At the tip of a robot's suction tool, something must join the cup to the rod that carries it and to the tube that brings the vacuum. The rod is 10 mm across; the tube, 4 mm across, runs beside it with its axis 8 mm from the rod's. The cup, in line with the rod, has a rubber stem 16 mm across and 5 long that is pushed in by hand and holds by its own squeeze. Cups wear and are changed often. A carton can load the cup sideways with 20 N, 24 mm in front of its seat. The tip enters narrow shelf compartments, so it may be 27 mm wide at most. 400 a year.

The rod, the cup and the outside share one axis, so I turn the holder from aluminium bar and drill only the tube's hole in a jig. It is 22 mm across and 20 long.

From the rear, a 10.1 mm hole takes 8 mm of rod, which is bonded in. From the front, a 15 mm bore, 7.5 deep, squeezes the 16 mm stem by 1 mm, and a chamfer lets a new cup start by hand.

The air needs a way past the rod. The tube's hole lies 8 mm off the axis and runs 14.5 mm deep, so its end breaks into the edge of the cup's bore, and no cross hole has to be drilled and plugged. That leaves walls of about 0.9 mm on both sides of the tube. They carry only the bonded tube, and the rod's seat takes the side load, but the drill must start true. The holder is anodised black.

CAD program (build123d, mm):

```python
"""Cup holder."""

from math import radians, tan
from build123d import *

LEAD_IN = 0.5
ROD_D = 10
ROD_SEAT = 8
TUBE_D = 4
TUBE_OFFSET = 8
TUBE_ANGLE = 225
HOLDER_D = 22
HOLDER_LENGTH = 20
CUP_STEM = 15


def circle_of(diameter, count, z=0, start=0, out=1):
    return [Rot(0, 0, start + 360 * k / count) * Pos(diameter / 2, 0, z) * Rot(0 if out > 0 else 180, 0, 0) for k in range(count)]


def spots(points, z=0, out=1):
    return [Pos(x, y, z) * Rot(0 if out > 0 else 180, 0, 0) for x, y in points]


def half_section(points):
    """A half section in (radius, z); a third number chamfers that corner."""
    outline = []
    for before, point, after in zip([points[-1], *points], points, [*points[1:], points[0]]):
        here = Vector(point[:2])
        outline += [here + (Vector(other[:2]) - here).normalized() * point[2] for other in (before, after)] if len(point) > 2 else [here]
    with BuildSketch(Plane.XZ) as section:
        Polygon(*outline, align=None)
    return section.sketch


def turned(*points):
    revolve(half_section(points), Axis.Z)


def bored(places, *points):
    """Takes a round shape, given from one end of its axis to the other, out of the piece at each place."""
    with BuildPart() as tool:
        turned((0, points[0][1]), *points, *([(0, points[-1][1])] if points[-1][0] else []))
    with Locations(*places):
        add(tool.part, mode=Mode.SUBTRACT)


def drill_point(d, depth):
    return (d / 2, -depth), (0, -depth - d / 2 / tan(radians(59)))


def blind_holes(places, d, depth):
    bored(places, (d / 2, 0), *drill_point(d, depth))


def tube_place(z, out=1):
    return circle_of(2 * TUBE_OFFSET, 1, z, TUBE_ANGLE, out)


r = HOLDER_D / 2
with BuildPart() as holder:
    turned((0, 0), (r, 0, 0.6), (r, HOLDER_LENGTH, 1), (CUP_STEM / 2, HOLDER_LENGTH, LEAD_IN), (CUP_STEM / 2, ROD_SEAT + 4.5), (0, ROD_SEAT + 4.5))
    blind_holes(spots([(0, 0)], 0, -1), ROD_D + 0.1, ROD_SEAT)
    blind_holes(tube_place(0, -1), TUBE_D + 0.1, ROD_SEAT + 6.5)

result = holder.part
```
